Where a drone's arm folds, a braided bundle of power leads and spray hose, up to 20 mm thick, enters a metal hinge half and is bent over its edge by as much as 79.7 degrees; this part protects the bundle there. The hinge half has a 28 mm bore, straight for only 3 mm behind its face and then widening, and two flat tangs stand out in front of that face, 14.5 mm above and below the bore's axis. The part must stay in place as the bundle slides and flexes, in damp and dust, and 7,500 are needed a year.

A cut metal edge would wear through the braid, so the bundle should touch only a smooth, round lip. PA6 slides well and is tough enough for a thin ring.

The liner is 27.7 mm outside, to bond in the 28 mm bore. Its wall is 1.5 mm at the lip, which leaves an opening of about 24.7 mm for the 20 mm bundle, and thins to 1.3 mm at the tail for draft. The front lip is a full round of 1.5 mm radius and overlaps the metal face, so it also sets the depth. The tail reaches 8 mm in, past the short straight seat, and ends in a smaller round.

That lip would be 30.7 mm across and foul the tangs, which are 29 mm apart. Two flats bring it to 28.7 mm there. The shape has no undercut along its axis, so it moulds in two plain halves. Inside, these meet on the lip's narrowest ring, where the bundle rubs, so any flash there must be removed and the ring left smooth.

CAD program (FreeCAD, mm):

```python
"""Fold liner. Lines the mouth of the tongue, the hinge half with the two tangs, so that the sleeved lines meet only a round nylon lip; two flats lie between the tangs."""

import math
import FreeCAD as App
import Part
from FreeCAD import Vector

PLAY = 0.3  # on the diameter in the bore, and in all between the tangs
DRAFT = 0.7  # on moulded walls
SLOPE = math.tan(math.radians(DRAFT))
FOLD_D = 54
TONGUE_BORE = 28
TANG_Z = 14.5
LINER_LIP, LINER_L = 1.5, 8  # wall, and radius of the front lip; length in the tongue


def lipped_bush(outside):
    """A bush along +x, bonded in a bore, with a round lip at each end; the larger lip lies on the face at x = 0."""
    lip, r, taper = LINER_LIP, outside / 2, SLOPE * LINER_L
    nose = lip / 2 - taper
    lean = math.atan(taper / (LINER_L - nose + lip))

    # ends of the front lip's arc, where the two drafted walls meet it
    outer = Vector(-lip + lip * math.cos(lean), r - lip * math.sin(lean), 0)
    inner = Vector(-lip + lip * math.sin(2 * lean), r - lip * math.cos(2 * lean), 0)
    nose_inner = Vector(LINER_L - nose, r - lip + taper, 0)
    nose_outer = Vector(LINER_L - nose, r - taper, 0)

    profile = Part.Wire([
        Part.Arc(outer, Vector(-2 * lip, r, 0), inner).toShape(),
        Part.LineSegment(inner, nose_inner).toShape(),
        Part.Arc(nose_inner, Vector(LINER_L, r - lip / 2, 0), nose_outer).toShape(),
        Part.LineSegment(nose_outer, outer).toShape(),
    ])
    return Part.Face(profile).revolve(Vector(0, 0, 0), Vector(1, 0, 0), 360)


flat = TANG_Z - PLAY / 2
between_tangs = Part.makeBox(3 * LINER_L, 2 * FOLD_D, 2 * flat, Vector(-LINER_L, -FOLD_D, -flat))
liner = lipped_bush(TONGUE_BORE - PLAY).common(between_tangs)

result = liner
Part.show(result)
```
